Two of the four rotors on our 99 g quadcopter turn anticlockwise, seen from above. Design their propeller; 200,000 a year.

Datum: the top of the drive stem, z = 0. The stem is 4.0 mm across with flats 3.4 mm apart over its top 4.5 mm. Its end may carry a small gate stub on the centre line between the flats. A 1.7 x 6 mm screw with a 3.2 mm head goes into the stem's centre; it needs about 4.8 mm of thread.

Each rotor lifts 0.24 N in hover and should reach 0.40 N. The drive gives 2.7 mN m steadily and 3.9 at peak, up to about 8,300 rpm. The pod's roof is 5.8 mm below z = 0, and the guard stands 63 mm from the axis.

Owners replace propellers themselves and must recognise this kind; its arms carry two dots. It will hit furniture.

PP bends when a blade hits something, and a broken propeller is cheap to replace. A radius of 54 mm uses most of the room and leaves 9 mm to the guard, since a larger disc needs less power for the same lift.

The blade is widest, 16 mm, at 13.5 mm radius. Its angle falls from 21 degrees at 24 mm to 14 degrees at 51 mm, because the outer part moves faster. Thickness goes from about 1.15 to 0.8 mm, and the edges stay 0.6 mm thick so that the mould fills. The lowest edge passes 1.5 mm over the pod. Lift and torque need a thrust stand.

A 4 mm sleeve with two flats takes the torque, with 0.1 mm of play. The hub's floor is 1.2 mm thick, so the screw gets its 4.8 mm of thread. A groove across the seat clears the gate stub whichever way round the propeller goes on. Two dots under each blade match the arm's.

CAD program (build123d, mm):

```python
"""Anticlockwise propeller."""

import math
from functools import cache
from build123d import *

DRAFT = 0.6  # of the outsides of hub and sleeve
CLEAR_D = 1.9
HAND_DOT_D = 1.4
HAND_DOT_PITCH = 2.6
STEM_D = 4.2
STEM_FLATS = 3.4
PROP_R, ROOT_HALF, LEAD_TIP_V, LEAD_ROUND_R = 54, 5.5, -4.6, 46.5
ROOT_R, KINK_R, KINK_V, TRAIL_TIP_V = 6, 13.5, 11, 5.3
BLADE = ((0, 0, 1.6, 0.2), (6.5, 12, 1.35, 0.45), (14, 20, 1.15, 0.8), (24, 21, 1, 0.9), (34, 19, 0.9, 0.8), (44, 16, 0.85, 0.7), (51, 14, 0.82, 0.6), (55, 13, 0.8, 0.5))
BLADE_EDGE, BLADE_Z = 0.6, 0.4
HUB_D, HUB_H, HUB_SINK_D = 8, 2.6, 5.4
HUB_UNDER, HUB_FLOOR, SLEEVE_D, SLEEVE_L, SLEEVE_PLAY = 1.4, 1.2, 6.1, 4, 0.1
GATE_RELIEF_W, GATE_RELIEF_H = 1.2, 0.5  # groove across the hub's seat for the gate stub on the drive stem
BLADE_DOT_R, BLADE_DOT_Z = 8, -0.6


def tan(angle):
    return math.tan(math.radians(angle))


def peg(d, z0, z1, draft=DRAFT):
    """A round boss or core pin, d across at z0, that narrows towards z1."""
    plane = Plane((0, 0, z0), z_dir=(0, 0, z1 - z0))
    return Solid.make_cone(d / 2, d / 2 - abs(z1 - z0) * tan(draft), abs(z1 - z0), plane)


def hand_dots(spin):
    """Offsets of the dots that pair a propeller with its drive."""
    return [k * HAND_DOT_PITCH for k in range(1 if spin < 0 else 2)]


def keyed_plan(z, play=0):
    with BuildSketch(Plane.XY.offset(z)) as plan:
        Circle((STEM_D + play) / 2 - 0.1)
        Rectangle(2 * STEM_D, STEM_FLATS + play, mode=Mode.INTERSECT)
    return plan.sketch


def blade_sections():
    """For the clockwise propeller, from tip to tip: x, three points (y, z) of the camber line, and the thickness."""
    rows = []
    for r, angle, thick, camber in BLADE:
        lead = -ROOT_HALF + (LEAD_TIP_V + ROOT_HALF) * r / LEAD_ROUND_R - 0.4
        trail = min(KINK_V + (TRAIL_TIP_V - KINK_V) * (r - KINK_R) / (PROP_R - KINK_R) + 0.6, ROOT_HALF + 0.4 + r * 0.55)
        line = [(y, BLADE_Z - y * tan(angle) + up - camber / 2) for y, up in ((lead, 0), ((lead + trail) / 2, camber), (trail, 0))]
        rows.append((r, line, thick))
    return [(-r, [(-y, z) for y, z in reversed(line)], thick) for r, line, thick in rows[:0:-1]] + rows


@cache
def plain_propeller():
    """The clockwise one, without its dots; z = 0 lies on the top of the drive stem."""
    with BuildPart() as propeller:
        for x, (a, m, b), thick in blade_sections():
            with BuildSketch(Plane.YZ.offset(x)):
                with BuildLine():
                    upper, lower = (ThreePointArc((a[0], a[1] + s * BLADE_EDGE / 2), (m[0], m[1] + s * thick / 2), (b[0], b[1] + s * BLADE_EDGE / 2)) for s in (1, -1))
                    Line(upper @ 1, lower @ 1)
                    Line(lower @ 0, upper @ 0)
                make_face()
        loft()
        with BuildSketch():
            with BuildLine():
                for s in (1, -1):
                    lead = Line((-s * ROOT_R, -s * ROOT_HALF), (s * LEAD_ROUND_R, s * LEAD_TIP_V))
                    Spline(lead @ 1, (s * (PROP_R - 2.3), s * (LEAD_TIP_V + 2.8)), (s * PROP_R, s * TRAIL_TIP_V), tangents=((s, 0), (0, s)))
                    Polyline((s * PROP_R, s * TRAIL_TIP_V), (s * KINK_R, s * KINK_V), (s * ROOT_R, s * ROOT_HALF))
            make_face()
        extrude(amount=10, both=True, mode=Mode.INTERSECT)
        add(peg(HUB_D, -HUB_UNDER, HUB_H))
        add(peg(SLEEVE_D, -HUB_UNDER, -SLEEVE_L))
        add(peg(HUB_SINK_D, HUB_H, HUB_FLOOR, 5), mode=Mode.SUBTRACT)
        extrude(keyed_plan(0, SLEEVE_PLAY), amount=SLEEVE_L, dir=(0, 0, -1), mode=Mode.SUBTRACT)
        with BuildSketch():
            add(keyed_plan(0, SLEEVE_PLAY))
            Rectangle(2 * STEM_D, GATE_RELIEF_W, mode=Mode.INTERSECT)
        extrude(amount=GATE_RELIEF_H, dir=(0, 0, 1), mode=Mode.SUBTRACT)
        add(peg(STEM_D + 0.4, -SLEEVE_L, 0.7 - SLEEVE_L, 45), mode=Mode.SUBTRACT)
        Hole(CLEAR_D / 2)
    return propeller.part


def marked_propeller(spin):
    with BuildPart() as propeller:
        if spin < 0:
            add(plain_propeller())
        else:
            mirror(plain_propeller(), Plane.XZ)
        with Locations(*((side * (BLADE_DOT_R + along), 0) for side in (1, -1) for along in hand_dots(spin))):
            add(peg(HAND_DOT_D + 0.2, BLADE_Z, BLADE_DOT_Z, 10))
    return propeller.part


@cache
def make_anticlockwise_propeller():
    return marked_propeller(1)


result = make_anticlockwise_propeller()
```
